- Job: back the dry side of a rubber diaphragm that smooths the pulses of a small liquid pump.
- The diaphragm is 1.5 mm silicone. It lies in a recess, 27 × 51 with round ends and 1.2 deep, in the face of a plastic block of 32 × 56, and covers two round chambers, each 20 across, 24 apart on the long centre line.
- Both areas must be free to bulge outward by up to 2 mm, and must then be supported, since the pressure can reach 1 bar. On a suction pump they move inward instead.
- Air on the dry side must not be trapped.
- Four M3 screws come through the block on a 24 × 47 pattern and stand 5 mm out of its face. Their heads are on the far side, the only side a key can reach.
- The diaphragm's rim must be pressed evenly.
- Room air, 15 to 30 °C; 800 a year.

Since the screws arrive from the block's side, this part has to be the nut. That settles a metal plate: aluminium 6061, 5 mm thick, with four M3 threads through it. The 5 mm of thread takes up the full length that the screws stand out.

Two pockets, 20 across and 2 deep, face the chambers. The diaphragm bulges into them and then lies on their floors, so the rubber never has to hold 1 bar by itself. That pressure puts 0.1 × 314 = 31 N on each floor. The 3 mm of metal left there sees only a few MPa.

A 1.5 mm hole through each floor lets the air in and out. The rest of the face stays flat, to press the rim evenly: it lands on the block around the recess, and so squeezes the rubber by 1.5 − 1.2 = 0.3 mm, a fifth.

The plate is 32 × 56 like the block, with 2 mm corner radii. It is milled from one side, tumbled and left bare.

The model, in build123d:

```python
"""Damper cover."""

from build123d import *

DAMPER, DAMPER_PORTS, DAMPER_SCREWS, DAMPER_LID = (32, 56, 18), 24, (24, 47), 5
CHAMBER, BACKING, VENT_BORE = (20, 8), 2, 1.5  # from 0.2 bar the diaphragm lies on its cover, which bears the rest
BELOW = (Align.CENTER, Align.CENTER, Align.MAX)
CUT = Mode.SUBTRACT


def grid(centre, dx, dy=0):
    """Two or four points about a centre."""
    return [(centre[0] + x, centre[1] + y) for x in sorted({-dx / 2, dx / 2}) for y in sorted({-dy / 2, dy / 2})]


def holes(points, d):
    """Round holes in the open sketch."""
    with Locations(points):
        Circle(d / 2, mode=CUT)


def bores(places, d, depth):
    """Holes in the open part, each down from a place on its surface."""
    with Locations(places):
        Cylinder(d / 2, depth, align=BELOW, mode=CUT)


with BuildPart() as cover:
    with BuildSketch():
        RectangleRounded(*DAMPER[:2], 2)
        holes(grid((0, 0), *DAMPER_SCREWS), 3)
    extrude(amount=DAMPER_LID)
    for d, depth in (CHAMBER[0], BACKING), (VENT_BORE, DAMPER_LID):
        bores([Pos(x, y, DAMPER_LID) for x, y in grid((0, 0), 0, DAMPER_PORTS)], d, depth)

result = cover.part
```
